The keeper clamps the outer ring of a servo motor's front bearing into an aluminium flange, whose seat opens by about 0.03 mm when warm. Take the ring's rear face as datum: the ring is 52 mm across and stands 2.25 mm out of its seat. Four M5 screws on a 62 mm circle, at 45°, come through the flange from the front and end 5 mm behind the datum. They are driven when the keeper is already hidden behind the flange, so it must stay on the bearing and in line by itself. The flange has a 3.2 mm hole for a locating pin at (31, 0). A 31 mm shaft collar turns inside, and the winding begins 5.2 mm behind the datum, within an 80 mm space. The shaft can push the bearing toward the winding with 60 N. 5,000 a year.

Nobody can hold a nut behind the flange, so the keeper is its own nut: a steel ring with four M5 threads. I blank it from 4.76 mm S355, which gives the screws nearly six pitches, then bore, drill and tap it and plate it with zinc.

A recess 2 mm deep and 51.97 mm across presses onto the 52 mm bearing ring, so the keeper stays on without its screws. Its floor bears on the ring. Because the ring stands out by 2.25 mm, 0.25 mm stays open between keeper and flange, and the whole clamping force goes into the bearing.

A 2.5 mm hole on the screw circle takes a 2.5 mm spring pin, which finds the flange's hole and brings the threads in line. A 3 mm spring pin would jam there: it is 3.3 to 3.5 mm across until it is squeezed, so its free end is at least 0.1 mm too thick for the 3.2 mm hole, and forcing it can push the keeper off the bearing. The free end of the 2.5 mm pin is 2.8 to 2.9 mm across, so it slips in; it then has about 0.2 mm of play to each side at most, less than the 0.25 mm that the screws have in the flange's 5.5 mm holes. The bore is 45 mm, well clear of the turning collar. The outside is 72 mm, which leaves 2.5 mm of steel outside each thread.

The model, in OpenSCAD:

```openscad
// Bearing keeper. z runs from its front face toward the winding; the datum, the ring's rear face, lies at z = 2.

$fn = 192;
eps = 0.01;

KEEPER_CIRCLE = 62;
FRONT_BEARING = [25, 52, 15];
KEEPER_D = 72;
KEEPER_BORE = 45;
KEEPER_T = 4.76;
// a recess, N7, holds the keeper on the outer ring
KEEPER_PILOT = 2;
KEEPER_FIT = 0.03;
KEEPER_LEAD_IN = 0.3;
KEEPER_PIN_D = 2.5;  // a spring pin, whose free end, up to 2.9 across, slips into the flange's 3.2 hole

// From the keeper's face in to the shoulder that bears on the outer ring.
module keeper_recess() {
    seat = (FRONT_BEARING[1] - KEEPER_FIT) / 2;
    rotate_extrude()
        polygon([
            [0, -eps],
            [seat + KEEPER_LEAD_IN, -eps],
            [seat + KEEPER_LEAD_IN, 0],
            [seat, KEEPER_LEAD_IN],
            [seat, KEEPER_PILOT],
            [0, KEEPER_PILOT]
        ]);
}

module hole(d) {
    translate([0, 0, -eps])
        cylinder(d = d, h = KEEPER_T + 2 * eps);
}

module keeper() {
    difference() {
        cylinder(d = KEEPER_D, h = KEEPER_T);
        hole(KEEPER_BORE);
        keeper_recess();
        translate([KEEPER_CIRCLE / 2, 0, 0])
            hole(KEEPER_PIN_D);
        for (a = [45 : 90 : 315])
            rotate([0, 0, a])
                translate([KEEPER_CIRCLE / 2, 0, 0])
                    hole(5);  // M5
    }
}

keeper();
```
